Two meshing gears stand out from the side of a rubber mill's frame, 60 to 180 mm from its face, and this piece walls them in all round except below, so that flung grease runs into a pan; a flat plate will close it 203 mm from the frame. Measured from the middle between the roll axes, the front gear has a tip radius of 221 mm and its axis moves from 180 to 203 mm forward, the rear gear's radius is 186 mm at 181 mm, the pan's inner walls are 358 mm out with their rims 240 mm below, and M8 studs with 16 mm flanges stand on the frame at 470 mm to each side, 95 mm above and below. The housing starts 490 mm out, and grease hoses climb the frame 426 mm forward, reaching 21 mm off its face; 60 a year.

A strip of 2 mm sheet, folded at six 45° corners, follows both gears closely enough and needs no rolling. It is laser cut, folded from both ends toward the middle, and powder coated once the front plate is welded on.

The outline is 896 mm wide and 474 mm high. That leaves 22 mm beside the front gear at its outermost place and 14 mm above it. The lower corners slope inward, and the strip ends 352 mm from the middle, just inside the pan's walls and 3 mm above their rims. Grease that runs down the inside drips into the pan.

On each side a tab is folded outward against the frame. Its 18 mm holes drop over the studs' flanges, so the tab lies flat, and it ends at 488 mm, clear of the housing. A notch 24 mm wide in the lower front slope, reaching 23 mm off the frame, lets the hoses through.

The part in build123d (millimetres):

```python
"""Gear guard rim."""

from functools import cache
from build123d import *

SIDES = (-1, 1)
GEAR_GUARD = (896, 474)
GEAR_GUARD_CORNER = 96
GEAR_GUARD_DEPTH = 203
GEAR_GUARD_STUD_Z = (-95, 95)
GREASE_D = 6
MOUNT_H = 9
GREASE_TIE_Y = -426
SHEET = 2
BEND_R = 2
STUD_Y = 470
STUD_HOLE = 18
TAB_EDGE = 18
ADD, CUT = Mode.ADD, Mode.SUBTRACT
UP = (Align.CENTER, Align.CENTER, Align.MIN)
TO = {"+x": Rot(0, 90, 0), "-x": Rot(0, -90, 0), "+y": Rot(-90, 0, 0), "-y": Rot(90, 0, 0), "+z": Rot(0, 0, 0), "-z": Rot(180, 0, 0)}
ORIGIN = [(0, 0, 0)]


def on(point, way="+z", spin=0):
    """A place at point, with its z along way."""
    return Pos(*point) * TO[way] * Rot(0, 0, spin)


def span(size):
    """From and to: a pair as it is, a number about zero."""
    return sorted(size) if isinstance(size, (tuple, list)) else (-size / 2, size / 2)


def width(pair):
    return pair[1] - pair[0]


def middle(pair):
    return (pair[0] + pair[1]) / 2


def both_sides(half):
    """A symmetric outline from its right half."""
    return [*half, *[(-p[0], *p[1:]) for p in reversed(half)]]


def outline(plane, corners):
    """A sketch through corners (u, v) or (u, v, radius)."""
    with BuildSketch(plane) as sketch:
        Polygon(*[c[:2] for c in corners], align=None)
        for u, v, r in (c for c in corners if len(c) == 3 and c[2]):
            fillet(sketch.vertices().sort_by_distance((u, v, 0))[0], r)
    return sketch.sketch


def prism(axis, corners, length, mode=ADD):
    """An outline extruded along x (corners y, z), y (x, z) or z (x, y)."""
    a, b = span(length)
    plane = {"x": Plane.YZ.offset(a), "y": Plane.XZ.offset(-b), "z": Plane.XY.offset(a)}[axis]
    extrude(outline(plane, corners), b - a, dir=plane.z_dir, mode=mode)


def block(x, y, z, mode=ADD):
    x, y, z = span(x), span(y), span(z)
    with Locations((middle(x), middle(y), middle(z))):
        Box(width(x), width(y), width(z), mode=mode)


def boss(d, length, way="+z", points=ORIGIN, mode=ADD):
    with Locations(*[on(p, way) for p in points]):
        Cylinder(d / 2, length, align=UP, mode=mode)


def drill(d, depth, way="+z", points=ORIGIN):
    boss(d, depth, way, points, CUT)


def folded(line, t=SHEET, r=BEND_R):
    """The section of a bent sheet that lies to the left of line."""
    points = [Vector(*p) for p in line]
    normals = [Vector(a.Y - b.Y, b.X - a.X).normalized() for a, b in zip(points, points[1:])]
    right, left = [], []
    for k, p in enumerate(points):
        a, b = normals[max(k - 1, 0)], normals[min(k, len(normals) - 1)]
        q, bent, leftward = p + (a + b) * (t / (1 + a.dot(b))), 0 < k < len(normals), a.cross(b).Z > 0
        right.append((p.X, p.Y, (r + t * leftward) * bent))
        left.append((q.X, q.Y, (r + t * (not leftward)) * bent))
    return right + left[::-1]


def foot_tabs(r, w, reach, turns):
    """Tabs on z = 0, bent outward from walls that stand r from the z axis."""
    for turn in turns:
        extrude(outline(Plane.XZ.rotated((0, 0, turn)), folded([(r + reach, SHEET), (r, SHEET), (r, 10)])), w / 2, both=True)


def gear_guard_line():
    """Round both connecting gears from one end of the gear pan to the other, seen from outside toward the frame: x forward and y up from the middle between the roll axes."""
    (w, h), corner = GEAR_GUARD, GEAR_GUARD_CORNER
    return both_sides([(w / 2 - corner, -h / 2), (w / 2, corner - h / 2), (w / 2, h / 2 - corner), (w / 2 - corner, h / 2)])


@cache
def make_gear_guard_rim():
    """Stands on the frame at z = 0, and leads flung grease back into the pan."""
    half, sides = GEAR_GUARD[0] / 2, GEAR_GUARD[1] - 2 * GEAR_GUARD_CORNER
    with BuildPart() as rim:
        prism("z", folded(gear_guard_line()), (SHEET + BEND_R, GEAR_GUARD_DEPTH))
        foot_tabs(half, sides - 40, STUD_Y + TAB_EDGE - half, (0, 180))
        drill(STUD_HOLE, SHEET, "+z", [(s * STUD_Y, y, 0) for s in SIDES for y in GEAR_GUARD_STUD_Z])
        with Locations(Pos(-GREASE_TIE_Y, -sides / 2 - half - GREASE_TIE_Y) * Rot(0, 0, 45)):  # for the grease hoses
            block(24, 10, (0, MOUNT_H + 2 * GREASE_D + 2), CUT)
    return rim.part


result = make_gear_guard_rim()
```
